- One of four spacers that carry the load lock of a vacuum system above its console.
- Stands on a 2 mm steel deck, backed by a 50 mm wide frame beam, and holds the lock's flat floor plate 65 mm above the deck.
- An M10 stainless screw comes up through beam and deck, passes the spacer and ends in a thread in the floor plate.
- The lock's end is also bolted to a fixed chamber, by M8 bolts in 9 mm holes, so all four spacers must agree in height.
- Load: the lock weighs about 240 kg. Allow for one spacer carrying all of it, besides the screw's tension.
- Indoors and dry. The lock is baked at up to 120 °C, and its floor plate heats the spacer.
- 80 a year, four to a system.

The height is the size that matters. The chamber's bolts have only 0.5 mm of play to each side, so a stand of the wrong length would strain the lock or keep the bolts out. A bake at 120 °C, 100 K above the room, lengthens a stand by 65 × 0.0000236 × 100 = 0.15 mm at most, all four alike. The chamber stands on the same deck and is baked with the lock, and its steel rises 65 × 0.000017 × 100 = 0.11 mm over the same height, so the tightened joint has to bear a difference of only 0.04 mm. Turned from 40 mm bar, each stand is faced square at both ends to 65 mm in one simple job.

6061 is strong enough by far. The section is 1160 mm² (40 mm outside, 11 mm bore). The whole lock on one stand gives 240 × 9.81 / 1160 = 2 MPa. Even 26 kN, about what stretches an M10 stainless screw to its yield, gives 22 MPa.

The 40 mm foot stays within the 50 mm beam, so the thin deck is backed under the whole face. The 11 mm bore lets the screw find its thread in the floor plate.

The part in CadQuery (millimetres):

```python
"""Lock stand."""

import cadquery as cq

DECK_Z = 900
AXIS_Y = 520
LOCK_AT = (-100, AXIS_Y, 985)
LOCK_FLOOR_T = 20
LOCK_STAND_H = LOCK_AT[2] - LOCK_FLOOR_T - DECK_Z

outside = 40
bore = 11
length = LOCK_STAND_H

result = cq.Workplane("XY").circle(outside / 2).circle(bore / 2).extrude(length)
```
